Release button in the front of a drive tray. z runs forward from the back of the housing's face, on the button's axis; x right, y up.
- Face wall 1.7 thick; opening 9.1 wide and 10.3 high at its back, flaring forward.
- Behind it, a room 11.6 high, with guide ribs 6.3 apart along its floor and roof.
- A latch arm waits at z = −3.5 and must be pushed back by 2.0, at x = −1.8. A spring on it returns the button.
- A circuit board, 8.4 high, lies from z = −11.1 to −11.9, and a steel wall at −12.5.
- A white lamp on the board must show through the button.
- A flat hand on the front must not release the latch, which lets go after 1.2 of travel.
- Finger force up to 10 N. The button must not fall out forward.
- Flame class V-0; 200,000 a year.

The lamp calls for a translucent plastic and the flame class for a V0 grade: polycarbonate, tinted, in one moulding.

The key is 8.8 × 10, with 0.15 of play each side at the back of the opening. It stands 0.7 proud, so pressing it flush falls 0.5 short of release.

Two legs run back along floor and roof. Together they span 11.3, so each overlaps the opening's edge by 0.5 and keeps the button in. They are 6 wide, to fit between the ribs, and 10.5 long, so they meet the steel wall after exactly 2.0, and it takes any harder push. From 0.6 of the stroke on they pass above and below the board with about 0.25 to spare; chamfers inside their tips lead them past it.

A rib 3.5 long, off centre at x = −1.8, reaches the latch arm. The mould's gate sits in a pocket 0.4 deep at a leg's root, so its stub cannot rub on the roof.

The model, in OpenSCAD:

```openscad
/*
Button, placed as in the brief.

FACE_Y, INNER_Y, WALL_Y, BUTTON_X, PUSH_X and PAWL_AT are places in the tray, where y runs to the rear: z = INNER_Y - y.
ARM_FRONT is measured from PAWL_AT.
*/

$fn = 96;

eps = 0.01;

DRAFT = 0.6;
WALL_Y = -1.5;  // front face of the cross wall
FACE_Y = -15.7;
FACE_WALL = 1.7;
INNER_Y = FACE_Y + FACE_WALL;
WALL = 1.2;
ROOM_H = 11.6;
BUTTON_X = 19.6;
BUTTON_W = 8.8;
BUTTON_PROUD = 0.7;
STROKE = 2;
KEY_H = 10;
KEY_R = 0.6;
KEY_CHAMFER = 0.3;
PLAY = 0.15;
BUTTON_LEG_W = 6;
LEG_T = 1.3;
LEG_LEAD = 0.4;
// a pocket in the upper leg keeps the gate's stub off the housing
GATE_W = 3;
GATE_L = 1.2;
GATE_SUNK = 0.4;
GATE_DRAFT = 5;
PAWL_AT = [11.2, -6.2];
ARM_FRONT = -4.3;
PUSH_X = 17.8;
PUSH_W = WALL;
PUSH_H = 4;
SLIDING_H = ROOM_H - 2 * PLAY;

// Block from z = 0 down to -length; its sides draw in by the draft angle.
module drafted_block(size, length, draft) {
    inset = 2 * length * tan(draft);
    mirror([0, 0, 1])
        linear_extrude(height = length,
                       scale = [(size[0] - inset) / size[0], (size[1] - inset) / size[1]])
            square(size, center = true);
}

// Pocket at the root of a key's upper leg, from its floor outward.
module gate_pocket(length) {
    depth = GATE_L + eps;
    flare = depth * tan(GATE_DRAFT);
    translate([0, SLIDING_H / 2 - GATE_SUNK + length / 2, eps])
        drafted_block([GATE_W + 2 * flare, length + 2 * flare], depth, GATE_DRAFT);
}

// Upper leg, with a lead-in chamfer on the inner edge of its end.
module leg(width, reach) {
    lead_angle = 45 + DRAFT / 2;
    difference() {
        translate([0, (SLIDING_H - LEG_T) / 2, 0])
            drafted_block([width, LEG_T], reach, DRAFT);
        translate([0, SLIDING_H / 2 - LEG_T + reach * tan(DRAFT), -reach])
            rotate([lead_angle, 0, 0])
                translate([-width / 2, -LEG_LEAD, -LEG_LEAD])
                    cube([width, LEG_LEAD * (1 + cos(lead_angle)), 2 * LEG_LEAD]);
    }
}

// Key in the housing's face; z = 0 lies behind that face. Two legs keep it in and guide it.
module make_key(width, proud, leg_width, reach) {
    height = FACE_WALL + proud;
    difference() {
        union() {
            hull()
                for (x = [-1, 1], y = [-1, 1])
                    translate([x * (width / 2 - KEY_R), y * (KEY_H / 2 - KEY_R), 0]) {
                        cylinder(r = KEY_R, h = height - KEY_CHAMFER);
                        translate([0, 0, height - KEY_CHAMFER])
                            cylinder(r1 = KEY_R, r2 = KEY_R - KEY_CHAMFER, h = KEY_CHAMFER);
                    }
            for (side = [0, 1])
                mirror([0, side, 0])
                    leg(leg_width, reach);
        }
        gate_pocket(2 * GATE_SUNK);
    }
}

// rib that pushes the pawl's arm
module rib() {
    translate([PUSH_X - BUTTON_X, 0, 0])
        drafted_block([PUSH_W, PUSH_H], PAWL_AT[1] + ARM_FRONT - INNER_Y, DRAFT);
}

module button() {
    make_key(BUTTON_W, BUTTON_PROUD, BUTTON_LEG_W, WALL_Y - INNER_Y - STROKE);
    rib();
}

button();
```
